One link couples two joints of a robot thumb, so that the root bends when the middle segment does. Its two pins must be 45.23 mm apart.

At the lower end it turns on a bronze pin with a 2.96 mm journal, fixed in the thumb's bracket; the pin's head stands 2.73 mm off the bracket's face and keeps the link on. At the upper end it turns on a hardened 2 mm m6 pin in the middle segment. It rocks about 26 degrees on the first and 42 on the second. Measured from the thumb's mid-plane, the bracket's face lies at 5.6 mm and the root's inner wall at 8.7 mm; the link moves between them.

The highest pull is about 290 N, when the thumb is almost fully bent and grips something close to its hub at full drive. There is no lubrication apart from a drop of oil at service, and the room is dry. Quantity: 100 a year.

A flat strip with two eyes does this job, and at 100 a year it is cheapest cut by laser from 304 sheet. A cut edge is no bearing surface and its position is not good enough for a coupling, and a reamer would only follow a cut hole. So the laser leaves both holes out; they are drilled in one clamping, 45.23 mm apart, and then reamed: 3 mm for the bronze journal and 2.03 for the hardened pin. Small chamfers lead the pins in.

The sheet is 2.28 mm thick, which leaves 0.8 mm of the 3.1 mm gap as side room at the upper end, and 0.45 mm under the pin's head at the lower. The waist is 3 mm wide: 290 / (3 x 2.28) = 42 MPa. The eyes have radii of 2.5 and 2 mm, so each keeps about 1 mm of metal beside its hole, or 290 / (2 x 2.28) = 64 MPa. Both are far below what 304 bears. Rounded inside corners join the eyes to the waist.

The model, in CadQuery:

```python
"""Thumb link. The lower eye is centred on the z axis and the upper one lies toward +x; the face on z = 0 is the one next to the bracket."""

import math
import cadquery as cq

PIN = 2
PIN_FREE = 2.03
LINK_T, LINK_W, LINK_EYE = 2.28, 3, 2
EYE_LEAD = 0.15
THUMB_Y, ROOT_AT, ROOT_LEAN, ROOT_L = 12, (45, 52.5), 40, 44
HUB_BEND = 6.5
BEND_ANCHOR = (-12.3, 0)
ANCHOR_D = 3
THUMB_CRANK = (6.5, -3.8)


def belt(*circles):
    """The outline of a band wrapped anticlockwise round circles (x, y, r); r < 0 is an inside corner."""
    spans = []
    for (x0, y0, r0), (x1, y1, r1) in zip(circles, circles[1:] + circles[:1]):
        out = math.atan2(y1 - y0, x1 - x0) - math.acos((r0 - r1) / math.hypot(x1 - x0, y1 - y0))
        wx, wy = math.cos(out), math.sin(out)
        spans.append(((x0 + wx * r0, y0 + wy * r0), (x1 + wx * r1, y1 + wy * r1)))
    outline = cq.Workplane("XY").moveTo(*spans[0][0])
    for (_, b), (c, _) in zip(spans, spans[1:] + spans[:1]):
        outline = outline.lineTo(*b).tangentArcPoint(c, relative=False)
    return outline.close()


def link_outline(length, first_eye):
    waist, more = LINK_W / 2 + 2, round(first_eye - PIN) / 2
    near, far = 2.6 + 2 * more, length - 2.6
    return belt((0, 0, LINK_EYE + more), (near, -waist, -2), (far, -waist, -2), (length, 0, LINK_EYE), (far, waist, -2), (near, waist, -2))


ROOT_PLACE = cq.Location((ROOT_AT[0], THUMB_Y, ROOT_AT[1]), (0, ROOT_LEAN, 0))
THUMB_PLACE = ROOT_PLACE * cq.Location((0, 0, ROOT_L), (0, -HUB_BEND, 0))


def crank_from(x, z):
    crank = THUMB_PLACE * cq.Location((THUMB_CRANK[0], 0, THUMB_CRANK[1]))
    start = ROOT_PLACE * cq.Location((x, 0, z))
    return cq.Vector(*crank.toTuple()[0]) - cq.Vector(*start.toTuple()[0])


THUMB_LINK = crank_from(*BEND_ANCHOR).Length

link = (
    link_outline(THUMB_LINK, ANCHOR_D)
    .extrude(LINK_T)
    .faces(">Z")
    .workplane(origin=(0, 0, 0))
    .hole(ANCHOR_D)
    .faces(">Z")
    .workplane(origin=(THUMB_LINK, 0, 0))
    .hole(PIN_FREE)
)

# A lead-in at each mouth of both eyes
link = (
    link.edges("%CIRCLE")
    .filter(lambda e: e.radius() < ANCHOR_D / 2 + 0.1)
    .chamfer(EYE_LEAD)
)

result = link
```
